- Job: body of an air gripper with two jaws. It holds their pivots and keeps the rod's pin central.
- Datum: centre of the lower face, z up along the 10 mm rod, jaws opening along x.
- Below: a 54 square neck. Four M5 screws at (±20.5, ±20.5) reach 10 up; two 4 mm dowels stand at (±8, −18).
- Jaw levers with washers are 19.9 thick. Pivots at x ±11, z 54, in pressed needle cups 12 x 8, one each side.
- The rod's pin lies along y and travels from z 19.5 to 40.5. Blocks 12 wide and 14 long, with corners of R4, slide on its ends. A 13 mm collar hangs 16.5 below it.
- Covers: M4 on both y faces, each seen from outside, at (±14, 7), (−13, 41), (±8, 64), so the single one lies at x −13 on the −y face and x 13 on the +y face; M3 on the x faces at y ±15, z 21, and on top at y ±19.
- Load: 4.0 kN outward on each pivot.
- Spatter nearby; 300 a year.

At 300 a year this is a milled block of 6061-T6, 54 square to match the neck and 68 high. A slot 20 wide runs right through along x for the levers and leaves two cheeks of 17. Each cheek takes 2.0 kN a pivot, and the cup bears 2,000 / (12 × 8) = 21 MPa.

The cup holes are bored 11.98 for a press fit. A track 12.06 wide goes through both cheeks, so the blocks slide with 0.06 of play and the jaws can't swing together to one side. It runs from z 9 to 51, so the blocks' flat sides stay on its straight flanks at both ends of travel. About 2.2 remains between track and pivot bore, and 1.7 at the bore's chamfered mouth.

The slot's floor is 5 thick. With the pin at its lowest the collar comes down to z 3, so a 15 mm pocket takes the floor down to 2 there. The two jaws' thrusts largely cancel, so the sliding blocks press only lightly on the track. They run greased on the bare aluminium, and its wear is to be tested.

The model, in build123d:

```python
"""Twin head 40."""

import math
from types import SimpleNamespace
from build123d import *

X, Y, Z = Vector(1, 0, 0), Vector(0, 1, 0), Vector(0, 0, 1)
ON_BASE = (Align.CENTER, Align.CENTER, Align.MIN)
PITCH = {3: 0.5, 4: 0.7, 5: 0.8, 6: 1, 8: 1.25, 10: 1.5}
LEAD = 0.5  # lead-in chamfer
PRESS = 0.02
DOWEL_D = 4
DOWEL_HOLE = 7
OVER_CENTRE = 0.5
FLOOR = 5
LIP = 2
BIG = SimpleNamespace(
    name="40", bore=40, stroke=21, side=54, corner=4, barrel_h=68, neck_side=54, neck_h=32, spigot=5, boss_d=22, stop_z=-45, ports=(-41, -88), well_d=30, well_z=-92,
    tie=5, tie_at=20.5, tie_l=100, tie_sink=10, dowels=[(-8, -18), (8, -18)],
    piston_h=18, ring=35.5, cord=2.5, groove_d=35.8, groove_w=3.3, band_w=4, rod=10, thread=8, eye_thread=6, stud=10, seal=(18, 5), bush=15,
    head_side=54, head_h=68, slot=20, slot_r=5, pivot=(11, 54), drop=14, link=20, link_t=6, side_t=4, pin=8, hub_r=7.5, eye_r=7, fork=(8, 10.5, 16.5),
    guide_l=50, shoe=(12, 14, 4), overrun=4.5, shaft=8, shaft_l=40, series="HN", bearing=(12, 8), needles=19, washer=14,
    face_screw=4, face_holes=[(-14, 7), (14, 7), (-13, 41), (-8, 64), (8, 64)], plate_w=46, cover_y=19, guard_w=40, sill=28, gap=0.6, newtons=750)
SMALL = SimpleNamespace(
    name="25", bore=25, stroke=18, side=42, corner=3, barrel_h=54, neck_side=48, neck_h=24, spigot=4, boss_d=16, stop_z=-34, ports=(-31, -70.5), well_d=18, well_z=-73.5,
    tie=4, tie_at=14, tie_l=80, tie_sink=6, dowels=[(0, -16), (0, 16)],
    piston_h=14, ring=21.5, cord=2, groove_d=21.7, groove_w=2.7, band_w=2.5, rod=8, thread=6, eye_thread=5, stud=8, seal=(14, 4), bush=12,
    head_side=44, head_h=80, slot=18, slot_r=4, pivot=(9, 58), drop=13, link=17, link_t=5, side_t=3, pin=5, hub_r=6, eye_r=5, fork=(6, 8.5, 14),
    guide_l=40, shoe=(9, 10, 3), overrun=2.5, shaft=6, shaft_l=36, series="HK", bearing=(10, 9), needles=12, washer=12,
    face_screw=4, face_holes=[(-7, 20), (7, 20), (0, 64)], plate_w=38, cover_y=14, guard_w=38, sill=37, gap=0.8, newtons=290)
for size in (BIG, SMALL):
    size.tail = (math.sqrt(size.link**2 - OVER_CENTRE**2), size.pivot[1] - size.drop)  # the lever's link pin, closed
    size.pin_z = size.tail[1] + OVER_CENTRE  # the rod's pin, closed
    size.open_z = size.pin_z - size.stroke
    size.piston_thread = size.stud + 1.5
    size.lever_t = size.slot - 2.1
    size.bottom = -size.neck_h - size.barrel_h
    size.ties = [(x * size.tie_at, y * size.tie_at) for x in (-1, 1) for y in (-1, 1)]
SINGLE = SimpleNamespace(**{**vars(BIG), "link_t": 10, "side_t": 0, "gap": 0.5})  # one arm: one wide link, and rollers that take its thrust
HEAVY = SimpleNamespace(**{**vars(SINGLE), "shaft": 10, "shaft_l": 45, "bearing": (14, 10), "needles": 23, "washer": 16, "gap": 0.3})  # a single arm bears 120 N m, 9.9 kN on its shaft
SHOE_PLAY = 0.06
BIG.spanner, SMALL.spanner = (4, 12), (2.5, 10)  # two holes for a pin spanner under the piston: diameter, and distance from the axis
GUARD_SCREWS = [(-15, 21), (15, 21)]
BAR_T = 10
TIP_H = 9.6
SHIM_T = 1
for size in (BIG, SMALL, HEAVY):
    size.reach = size.gap / 2 + TIP_H + BAR_T + SHIM_T  # from the middle of the panel to a bar's seat


def at(point, z_dir=Z, x_dir=None):
    return Plane(origin=point, z_dir=z_dir, x_dir=x_dir).location


def holes(points, way, d, depth, lead=0):
    """Round holes from these points along way."""
    with Locations(*[at(p, way) for p in points]):
        Cylinder(d / 2, depth, align=ON_BASE, mode=Mode.SUBTRACT)
        if lead:
            Cone(d / 2 + lead, d / 2, lead, align=ON_BASE, mode=Mode.SUBTRACT)


def tapped(points, way, d, depth):
    """Blind threads, drilled two pitches deeper."""
    holes(points, way, d, depth)
    holes(points, way, round(d - PITCH[d] + 0.01, 1), depth + 2 * PITCH[d])


def outline(corners, plane=Plane.XY):
    """A polygon of corners (u, v) or (u, v, radius)."""
    with BuildSketch(plane) as sketch:
        Polygon(*[c[:2] for c in corners], align=None)
        for u, v, r in (c for c in corners if len(c) > 2 and c[2]):
            fillet(sketch.vertices().sort_by_distance((u, v, 0))[0], r)
    return sketch.sketch


def block(side, corner, z, height):
    """A square body with round corners, from z upward."""
    with BuildSketch(Plane.XY.offset(z)) as sketch:
        RectangleRounded(side, side, corner)
    extrude(sketch.sketch, amount=height)


def head_base(s, dowels, base=0):
    holes([(0, 0, base)], Z, s.rod + 0.5, FLOOR - base)
    tapped([(x, y, base) for x, y in s.ties], Z, s.tie, s.tie_l + s.tie_sink + s.bottom + 1.5)
    holes([(x, y, base) for x, y in dowels], Z, DOWEL_D + PRESS, DOWEL_HOLE)


def face_threads(s, side, spots):
    """At points (across, along the rod) as seen on the head's -y face (side -1) or +y face (side 1)."""
    tapped([(-side * x, side * s.head_side / 2, z) for x, z in spots], -Y * side, s.face_screw, 7.5)


def track(s, width, overrun, y=0):
    """The outline of a slot along the way of the rod's pin."""
    with BuildSketch(Plane.XZ.offset(-y)) as sketch:
        with Locations((0, s.open_z + s.stroke / 2)):
            SlotCenterToCenter(s.stroke + 2 * overrun, width, rotation=90)
    return sketch.sketch


def head(s, back, pivots, base=0):
    """A forked block; the slot runs from +x back to x = back."""
    with BuildPart() as part:
        block(s.head_side, s.corner, base, s.head_h - base)
        w = s.slot / 2
        extrude(outline([(-w, FLOOR, s.slot_r), (w, FLOOR, s.slot_r), (w, s.head_h), (-w, s.head_h)], Plane.YZ.offset(back)), amount=s.head_side, dir=X, mode=Mode.SUBTRACT)
        head_base(s, s.dowels, base)
        if s.open_z - s.fork[2] < FLOOR:
            holes([(0, 0, 2 * FLOOR)], -Z, 2 * s.eye_r + 1, 2 * FLOOR - LIP)
        for side in (-1, 1):
            holes([(x * s.pivot[0], side * s.head_side / 2, s.pivot[1]) for x in pivots], -Y * side, s.bearing[0] - PRESS, s.head_side / 2, LEAD)
        for side in pivots:
            tapped([(side * s.head_side / 2, y, z) for y, z in GUARD_SCREWS], -X * side, 3, 6)
        tapped([(0, y, s.head_h) for y in (-s.cover_y, s.cover_y)], -Z, 3, 6.5)
    return part.part


s = BIG

with BuildPart() as part:
    add(head(s, -s.head_side / 2, (-1, 1)))
    extrude(track(s, s.shoe[0] + SHOE_PLAY, s.overrun), amount=s.head_side, both=True, mode=Mode.SUBTRACT)
    for side in (-1, 1):
        face_threads(s, side, s.face_holes)

result = part.part
```
